- Base of a robot hand: it joins the hand to the arm's adapter. 10 a year, dry rooms.
- Datum: centre of the adapter's screw rectangle, z = 0 on the mounting face, y toward the back of the hand.
- Adapter, from below: M3 screws at (±14, ±8.5); 3 mm dowels at (−14, 0) and (14, −3).
- Thumb module: its flat underside lies at z = 4.5, from x = −11 and from y = −12 to 16.5. It has M2.5 threads at (8.5, 5) and (−6.5, 5), and nothing may stand out of the mounting face below them.
- Palm frame: an upright plate against y = 16.5, held by M2.5 screws at x = ±18, z = 2.25.
- Heel plate: 3 mm thick, stands on z = 4.5 from x = −21.5 to 8.2 and y = −15 to −12.
- Load: 5 N m of bending at the mounting face, from 2 kg at the fingertips and the hand's own weight.

The neighbours leave 4.5 mm between adapter and thumb module, so the foot is a plate of that thickness, 42.5 × 31.5 mm, milled from 6061 and anodised.

The 5 N m acts across the short side of the screw pattern: 5 / 0.017 / 2 = 147 N for each M3 screw. I thread those holes right through, which gives nine pitches of engagement. The dowel holes are 3.03 mm, and the odd one lets the hand go on one way only.

The thumb module's two screws come from below, with countersinks that keep their heads out of the adapter's way. The frame's M2.5 threads enter the back edge at mid-thickness, where 1 mm of metal is left above and below. They go 6.3 mm deep and pass beside the M3 holes.

At the front right a step rises to 10 mm beside the heel plate, with 0.1 mm of room to it and to the thumb module.

CAD program (build123d, mm):

```python
"""Foot. The brief's datum lies at ADAPTER_AT, x = -9.5 and y = -1 here; z is the same."""

from build123d import *

Y = Vector(0, 1, 0)
Z = Vector(0, 0, 1)
UP = (Align.CENTER, Align.CENTER, Align.MIN)
AXLE_FREE = 3.03
PITCH = {1.6: 0.35, 2: 0.4, 2.5: 0.45, 3: 0.5, 6: 0.5, 9: 0.5}
CLEAR = {1.6: 1.8, 2: 2.2, 2.5: 2.7}
SUNK_HEAD = {2: 4.7, 2.5: 5.6}  # ISO 10642
FRONT = -13
BACK = 15.5
THUMB_AT = Vector(17, 0, 18)
THUMB_HALF = 13.5
FOOT_SCREWS = ((4, -18), (4, -33))  # y, and x from THUMB_AT
FOOT_LEFT, FOOT_RIGHT, FOOT_STEP = -31, 11.5, 10
FOOT_THICK = THUMB_AT.Z - THUMB_HALF
HEEL_THICK = 3
HEEL_RIGHT = -1.3
HEEL_FRONT = FRONT - HEEL_THICK
ADAPTER_AT, ADAPTER_SQUARE = (-9.5, -1), (28, 17)  # four M3 and two 3 mm dowels for the arm adapter, which may enter 4.5 mm at most
ADAPTER_DOWELS = ((-14, 0), (14, -3))  # one stands aside, so that the hand goes on one way only
FRAME_FOOT_SCREWS = (-27.5, 8.5)  # x


def slab(x0, x1, y0, y1, z0, z1, mode=Mode.ADD):
    with Locations((min(x0, x1), min(y0, y1), min(z0, z1))):
        Box(abs(x1 - x0), abs(y1 - y0), abs(z1 - z0), align=Align.MIN, mode=mode)


def hole(at, way, d, deep, lead=0):
    """A round hole from at, with a 45 degree lead-in or countersink."""
    with Locations(Plane(at, z_dir=way)):
        Cylinder(d / 2, deep, align=UP, mode=Mode.SUBTRACT)
        if lead:
            Cone(d / 2 + lead, d / 2, lead, align=UP, mode=Mode.SUBTRACT)


def tapped(at, way, d, deep):
    """A blind thread; its core hole goes two pitches further."""
    hole(at, way, d, deep)
    hole(at, way, d - PITCH[d], deep + 2 * PITCH[d])


def sunk(at, way, d, deep, under=0):
    hole(at, way, CLEAR[d], deep, (SUNK_HEAD[d] - CLEAR[d]) / 2 + under)


with BuildPart() as foot:
    slab(FOOT_LEFT, FOOT_RIGHT, HEEL_FRONT, BACK, 0, FOOT_THICK)
    slab(HEEL_RIGHT + 0.1, FOOT_RIGHT, HEEL_FRONT, FRONT - 0.1, 0, FOOT_STEP)
    for y, z in FOOT_SCREWS:
        sunk((THUMB_AT.X + z, y, 0), Z, 2.5, FOOT_THICK)
    for x in FRAME_FOOT_SCREWS:
        tapped((x, BACK, FOOT_THICK / 2), -Y, 2.5, 6.3)
    with Locations(ADAPTER_AT):
        with GridLocations(*ADAPTER_SQUARE, 2, 2):
            Hole(3 / 2)  # M3
        with Locations(*ADAPTER_DOWELS):
            Hole(AXLE_FREE / 2)

result = foot.part
```
